Three planet gears, 43.5 mm across and 25 mm wide, turn on 15 mm pins 33.75 mm from the axis, and this piece collects their torque, 87 N m continuous and 130 N m peak at 1,300 r/min, and takes it out to a magnet rotor. Measured from the planets' rear faces, with a 1 mm thrust washer and 0.1 mm float at each side of them, a cheek plate that holds the pins' front ends begins 26.1 mm ahead; behind lie a 6205 bearing from 17 to 32 mm, a spacer between the inner rings from 32 to 58 mm, a 6005 from 58 to 70 mm and the rotor's 24 mm keyed hub from 70 to 106 mm, which an M20 × 1.5 nut draws forward through both bearings' inner rings. The ring gear's tooth tips leave 105 mm; it runs in grease, and 100 are needed a year.

Pins and output shaft must stay true to each other, so I make the flange that holds the pins in one piece with the shaft. It is turned from pre-hardened 42CrMo4, so nothing warps after machining.

The 98 mm flange is 8.9 mm thick and holds the pins' rear ends. Three 20 mm pillars stand between the planets to carry the cheek, milled from the solid and tapped M6. At 37 mm from the axis they clear the planets' teeth by 3.7 mm.

Behind the flange the shaft steps down in the order of assembly: a 31 mm shoulder, one 25 mm ground seat for both bearings, a 24 mm seat with its keyseat, and the M20 thread. Everything slides on from the rear and one nut clamps it. Taking only the 20 mm left beside the keyseat, 130 N m gives 83 MPa in shear, far below what this steel bears.

CAD program (build123d, mm):

```python
"""Carrier.

Z points forward from the rear end of the thread; the planets' rear faces, at station 41, lie at z = 135.
"""

import math
from build123d import *

KEYED_PLAY = 0.02
BEARING_GRIP = 0.006  # k5 seats of the turning inner rings
PITCH = 1.5
CORD = 3
MODULE = 1.5
SUN_TEETH = 18
PLANET_TEETH = 27
ORBIT_R = MODULE * (SUN_TEETH + PLANET_TEETH) / 2
X_GEAR, GEAR_W = 41, 25
X_GEAR_END = X_GEAR + GEAR_W
PIN_D = 15
PLANET_WASHER = 1
PLANET_FLOAT = 0.1
CARRIER_D = 98
X_CARRIER = 31
PILLAR_D = 20
PILLAR_R = 37
X_CARRIER_FACE = X_GEAR - PLANET_WASHER - PLANET_FLOAT
X_CHEEK = X_GEAR_END + PLANET_WASHER + PLANET_FLOAT
B6907, B6204 = (35, 55, 10, 92), (20, 47, 14, 203)
B6205, B6005, B6002 = (25, 52, 15, 9), (25, 47, 12, -29), (15, 32, 9, -225)
CLIP_52 = (52, 55, 2, 46, B6205[3] + B6205[2])
CORE_KEY = (8, 7, 32, 4, 24, -46.5)
X_CORE_WEB = -65


def polar(r, angle):
    return r * math.cos(math.radians(angle)), r * math.sin(math.radians(angle))


def circle_of(r, count, start=0):
    return [polar(r, start + 360 * k / count) for k in range(count)]


class Turned:
    """The half section of a round piece.

    corners: (diameter, station) or (diameter, station, break), from the rear face along the outside and back through
    the bore; a positive break is a chamfer, a negative one a radius. grooves: (root diameter, from, to).
    threads: (male, diameter, pitch, from, to). All are kept with z measured from the rear face, x0.
    """

    def __init__(self, corners, grooves=(), bore_grooves=(), threads=()):
        self.x0 = min(c[1] for c in corners)
        self.length = round(max(c[1] for c in corners) - self.x0, 4)
        span = lambda a, b: sorted((self.z(a), self.z(b)))
        self.grooves = [(d, *span(a, b)) for d, a, b in grooves]
        self.bore_grooves = [(d, *span(a, b)) for d, a, b in bore_grooves]
        self.threads = [(male, d, pitch, *span(a, b)) for male, d, pitch, a, b in threads]
        spots = [Vector(c[0] / 2, self.z(c[1])) for c in corners]
        self.outline = []  # (radius, z, radius of the arc that leads here)
        for k, (here, corner) in enumerate(zip(spots, corners)):
            size = corner[2] if len(corner) > 2 else 0
            back, on = (spots[k - 1] - here).normalized(), (spots[(k + 1) % len(spots)] - here).normalized()
            leg = size if size >= 0 else -size / math.tan(math.acos(back.dot(on)) / 2)
            arc = math.copysign(size, on.cross(back).Z) if size < 0 else 0
            for spot, radius in [(here + back * leg, 0), (here + on * leg, arc)][: 2 if size else 1]:
                self.outline.append((round(spot.X, 4), round(spot.Y, 4), radius))

    def z(self, station):
        return round(station - self.x0, 4)

    def section(self):
        with BuildSketch(Plane.XZ) as half:
            with BuildLine():
                for a, b in zip(self.outline, self.outline[1:] + self.outline[:1]):
                    if b[2]:
                        RadiusArc(a[:2], b[:2], -b[2])
                    else:
                        Line(a[:2], b[:2])
            make_face()
            for grooves, side in ((self.grooves, Align.MIN), (self.bore_grooves, Align.MAX)):
                for d, z0, z1 in grooves:
                    with Locations((d / 2, z0)):
                        Rectangle(CORD, z1 - z0, align=(side, Align.MIN), mode=Mode.SUBTRACT)
        return half.sketch

    def listed_threads(self):
        return [thread(male, d, pitch, (0, 0, z0), (0, 0, z1)) for male, d, pitch, z0, z1 in self.threads]


def thread(male, d, pitch, start, end):
    return {"male": male, "d": d, "pitch": pitch, "from": list(start), "to": list(end)}


def drilled(d, depth, top, down=True):
    """A blind hole with the drill's point, entering at z = top."""
    way = -1 if down else 1
    with BuildPart() as hole:
        with BuildSketch(Plane.XZ):
            corners = [(0, top), (d / 2, top), (d / 2, top + way * depth), (0, top + way * (depth + 0.18 * d))]
            Polygon(*corners[::way], align=None)
        revolve(axis=Axis.Z)
    return hole.part


def keyseat(key, piece):
    width, _, length, depth, shaft, x = key
    with BuildSketch(Plane.YZ.offset(shaft / 2 - depth)) as seat:
        with Locations((0, piece.z(x))):
            SlotOverall(length, width, rotation=90)
    return seat.sketch


REAR_SEAT_D, FRONT_SEAT_D, OUTPUT_SEAT_D, TIP_SEAT_D = (bearing[0] + BEARING_GRIP for bearing in (B6907, B6204, B6205, B6002))
X_STUB, STUB_THREAD = X_CORE_WEB - 29, 20
CARRIER = Turned(
    [(0, X_STUB), (STUB_THREAD, X_STUB, 1), (STUB_THREAD, X_CORE_WEB + 1), (CORE_KEY[4] - KEYED_PLAY, X_CORE_WEB + 1, 0.5), (CORE_KEY[4] - KEYED_PLAY, B6005[3] + 0.5),
     (OUTPUT_SEAT_D, B6005[3] + 0.5, 0.3), (OUTPUT_SEAT_D, CLIP_52[4]), (31, CLIP_52[4], 0.3), (31, X_CARRIER, -2), (CARRIER_D, X_CARRIER, 0.5),
     (CARRIER_D, X_CHEEK), (0, X_CHEEK)],
    grooves=[(STUB_THREAD - 2.4, X_CORE_WEB - 2, X_CORE_WEB + 1), (B6205[0] - 0.6, CLIP_52[4] - 2, CLIP_52[4])],  # reliefs for the thread and the grinding wheel
    threads=[(True, STUB_THREAD, PITCH, X_STUB, X_CORE_WEB - 2)])
PLANETS, PILLARS = circle_of(ORBIT_R, 3), circle_of(PILLAR_R, 3, 60)
PILLAR_HOLE_DEPTH = 16

with BuildPart() as carrier:
    revolve(CARRIER.section(), axis=Axis.Z)
    with BuildSketch(Plane.XY.offset(CARRIER.z(X_CARRIER_FACE))):
        Circle(CARRIER_D)
        with Locations(*PILLARS):
            Circle(PILLAR_D / 2, mode=Mode.SUBTRACT)
    extrude(amount=X_CHEEK - X_CARRIER_FACE, mode=Mode.SUBTRACT)
    with Locations(*PLANETS):
        Hole(PIN_D / 2)
    with Locations(*PILLARS):
        add(drilled(6, PILLAR_HOLE_DEPTH, CARRIER.length), mode=Mode.SUBTRACT)
    extrude(keyseat(CORE_KEY, CARRIER), amount=CORE_KEY[1], dir=(1, 0, 0), mode=Mode.SUBTRACT)

result = carrier.part
```
